This part carries a drive wheel of an inspection robot and takes its torque from a gearbox. Distances run outward along the axis from the gearbox's mounting face.

- Gearbox shaft: 14 mm, reaching to 42 mm, with a key 5 mm wide and 22 mm long that stands 2 mm above it.
- Two ball bearings, 25 mm bore, side by side from 8 to 32 mm, in a hub that ends at 42 mm.
- Shaft seal for a 30 mm journal, from 34.4 to 41.4 mm.
- Wheel: seats at 49 mm, centred by a 30 mm recess 3 mm deep, held by four M6 screws on a 46 mm circle. Its tread's middle is at 57 mm.
- Torque 23 N m, 55 N m at peak; wheel load up to 600 N.
- Wet floors, ammonia.
- The wheel must come off without opening the bearings.
- 200 a year.

One hollow piece does the work of shaft, wheel flange and seal journal. It is turned from stainless steel 303, since the journal stands next to a wet floor and cannot be painted. Bearing seat, journal and wheel spigot are cut in one chucking, so they run true to each other.

The 25 mm seat ends at a shoulder at 32 mm; a circlip groove at its inner end holds the bearings against it. The 30 mm journal follows, then a 60 mm flange, 6 mm thick and tapped M6, with a 2.5 mm spigot for the wheel.

The 14 mm bore and the 5 mm keyway run right through, so a broach can pass. At peak torque the key carries 55/0.007 = 7.9 kN over 22 × 2 mm, or 179 MPa, which is the highest stress in the part. Bending is slight: 600 N at 25 mm from the shoulder gives about 11 MPa.

The part in build123d (millimetres):

```python
"""Axle."""

import math
from build123d import *

SIDES = (-1, 1)
UP = (0, 0, 1)
SERVO_SHAFT = 14
HUB_SEAT = 8
WHEEL_PCD = 46
WHEEL_SEAT = 49
AXLE_FLANGE = 6


def on(point, way, across=None):
    """The place at a point whose z runs along way."""
    return Location(Plane(origin=point, x_dir=across, z_dir=way))


def grid(pitch_x, pitch_y=None):
    return [(s * pitch_x / 2, k * (pitch_y or pitch_x) / 2) for s in SIDES for k in SIDES]


def ring(pcd):
    """Four places on the diagonals of a bolt circle."""
    return grid(pcd / math.sqrt(2))


def about(middle, size):
    return middle - size / 2, middle + size / 2


def block(xs, ys, zs, mode=Mode.ADD):
    with Locations((sum(xs) / 2, sum(ys) / 2, sum(zs) / 2)):
        Box(*(abs(b - a) for a, b in (xs, ys, zs)), mode=mode)


def holes(points, face, d, depth):
    """Holes into a face that looks along face."""
    with Locations(*[on(p, face) for p in points]):
        Cylinder(d / 2, depth, align=(Align.CENTER, Align.CENTER, Align.MAX), mode=Mode.SUBTRACT)


def outline(plane, points):
    """A sketch through corners (u, v), or (u, v, radius) where they are rounded."""
    with BuildSketch(plane) as sketch:
        with BuildLine():
            Polyline(*[p[:2] for p in points], close=True)
        make_face()
        for p in points:
            if len(p) > 2:
                fillet(sketch.vertices().sort_by_distance(p[:2])[0], p[2])
    return sketch.sketch


def turn(profile):
    """Revolves a half section of (diameter, z) about z."""
    revolve(outline(Plane.XZ, [(d / 2, z) for d, z in profile]), Axis.Z)


AXLE_OUT = [(24, HUB_SEAT - 4), (25, HUB_SEAT - 3.5), (25, HUB_SEAT + 24), (29, HUB_SEAT + 24), (30, HUB_SEAT + 25), (30, WHEEL_SEAT - AXLE_FLANGE), (60, WHEEL_SEAT - AXLE_FLANGE), (60, WHEEL_SEAT), (29.95, WHEEL_SEAT), (29.95, WHEEL_SEAT + 2.5)]
AXLE_GROOVE, AXLE_KEY = (23.9, HUB_SEAT - 1.3, HUB_SEAT), (5, 9.3)  # DIN 471, DIN 6885


def bore(d, outside):
    return [(d, outside[0][1]), (d, outside[-1][1])]


def lathe(outside, inside=None, *grooves):
    """A turned piece from its outer and inner lines, less grooves (bottom diameter, from, to) that are outside."""
    turn(outside + (inside or bore(0, outside))[::-1])
    for d, a, b in grooves:
        revolve(outline(Plane.XZ, [(d / 2, a), (d, a), (d, b), (d / 2, b)]), Axis.Z, mode=Mode.SUBTRACT)


with BuildPart() as axle:
    lathe(AXLE_OUT, bore(SERVO_SHAFT, AXLE_OUT), AXLE_GROOVE)
    block((0, AXLE_KEY[1]), about(0, AXLE_KEY[0]), (0, WHEEL_SEAT + 5), Mode.SUBTRACT)
    holes([(*p, WHEEL_SEAT) for p in ring(WHEEL_PCD)], UP, 6, AXLE_FLANGE)

result = axle.part
```
